If a converter fails short, its live conductor must be cut before wiring or board burns. This part does that, once.

- Carries up to 16 A continuously at 200 to 250 V AC.
- Sits on the circuit board in a strip 11 mm wide and 45 mm long, between an insulated side wall and a choke. Height is free up to 20 mm.
- Warm moving air, no access for the user. After it has blown, the converter goes to repair.
- 30,000 a year.

It blows only after an internal fault, so nobody needs to change it in the field. That rules out a holder, whose spring contacts would add heat at 16 A. I buy a ceramic 5 x 20 fuse with leads, rated 20 A and 250 V, and solder it in. The rating is 1.25 times the continuous current.

The body takes 5.5 mm of the strip's 11 mm and is 21 mm long. It lies 1 mm above the board, so air passes beneath and its heat doesn't go straight into the laminate. The leads leave at the ends and turn down into holes 25 mm apart, which leaves 1.5 mm between each end cap and the lead's upright part.

The model, in CadQuery:

```python
"""Mains fuse."""

import cadquery as cq

FIT = 0.1
LEAD_L = 2.8
LEAD_D = 1
LEAD_Y = 12.5


def make_mains_fuse(d=5.5, length=21):
    axis_z = d / 2 + 1
    body = cq.Workplane("XZ", origin=(0, 0, axis_z)).circle(d / 2).extrude(length / 2, both=True)
    wire = cq.Workplane("XZ", origin=(0, 0, axis_z)).circle(LEAD_D / 2 - FIT).extrude(LEAD_Y, both=True)
    leads = (
        cq.Workplane("XY", origin=(0, 0, -LEAD_L))
        .pushPoints([(0, -LEAD_Y), (0, LEAD_Y)])
        .circle(LEAD_D / 2)
        .extrude(LEAD_L + axis_z + LEAD_D / 2)
    )
    return body.union(wire).union(leads)


result = make_mains_fuse()
```
